- Ties the equipment chassis of an underwater vehicle to its tail section.
- Datum: the vehicle's axis on the tail's end face; y sideways, z up.
- The end face is a ring from 162 to 190 mm diameter, with four M4 threads on 175 mm at 45 degrees.
- Two 12 mm square rails stand on the other side, centred at y = ±66, z = -30, each with an M5 thread in its end.
- Motor, servo and sensor leads pass through the middle and need something to be taped to.
- A hull tube of 188 mm bore slides over it.
- During assembly the rails stick out 384 mm unsupported, with about 5 kg on them. Later their far ends are held too.
- Dry inside. 20 a year.

Everything this piece joins lies in two parallel planes, so it can be a flat ring, cut by laser from 5 mm 5052 and anodised. No machining is needed.

The outside is 187 mm, which leaves 0.5 mm all round in the hull tube. The opening is 128 mm, as wide as the rails allow: their inner corners lie √(60² + 24²) = 64.6 mm from the axis, just outside the 64 mm edge, so each rail end is fully backed. The leads get the rest, and the inner edge is where they are taped. Left sharp by the laser, that edge would chafe through their insulation, so both its corners are rounded by hand to 0.5 mm before anodising. The flat face then begins at 64.5 mm, still inside the rails' corners.

The worst moment comes on the bench: 5 kg at half the rail's length is 49 N x 0.19 m = 9.3 N m, shared by two M5 screws. Their heads fit inside the tail's 162 mm bore, so the rails go on first and the frame is then bolted up from the front with four M4.

The part in FreeCAD (millimetres):

```python
"""Tail frame. Lies flat here; in the vehicle its x points down."""

import math
import FreeCAD as App
import Part
from FreeCAD import Vector

HULL_D = 200
HULL_R = HULL_D / 2
WALL = 6
FRAME_T = 5
FRAME_PCD = 175
TRAY_RAIL = (66, -30)
CLEARANCE = {3: 3.4, 4: 4.5, 5: 5.5, 6: 6.6}  # ISO 273
SIDES = (1, -1)


def circle(z, pcd, count=4, start=45):
    angles = [math.radians(start + k * 360 / count) for k in range(count)]
    return [Vector(pcd / 2 * math.cos(a), pcd / 2 * math.sin(a), z) for a in angles]


def cleared(places, screw, depth):
    """Clearance holes"""
    return [Part.makeCylinder(CLEARANCE[screw] / 2, depth + 2, p - Vector(0, 0, depth + 1)) for p in places]


FRAME_BORE = 128
BORE_EDGE = 0.5  # leads are taped here: both corners rounded by hand before anodising

frame = Part.makeCylinder(HULL_R - WALL - 0.5, FRAME_T)
frame = frame.cut(Part.makeCylinder(FRAME_BORE / 2, FRAME_T + 2, Vector(0, 0, -1)))
bore_edges = [
    e for e in frame.Edges
    if isinstance(e.Curve, Part.Circle) and abs(e.Curve.Radius - FRAME_BORE / 2) < 0.01
]
frame = frame.makeFillet(BORE_EDGE, bore_edges)

holes = cleared(circle(FRAME_T, FRAME_PCD), 4, FRAME_T)
holes += cleared([Vector(-TRAY_RAIL[1], s * TRAY_RAIL[0], FRAME_T) for s in SIDES], 5, FRAME_T)

result = frame.cut(holes)
Part.show(result)
```
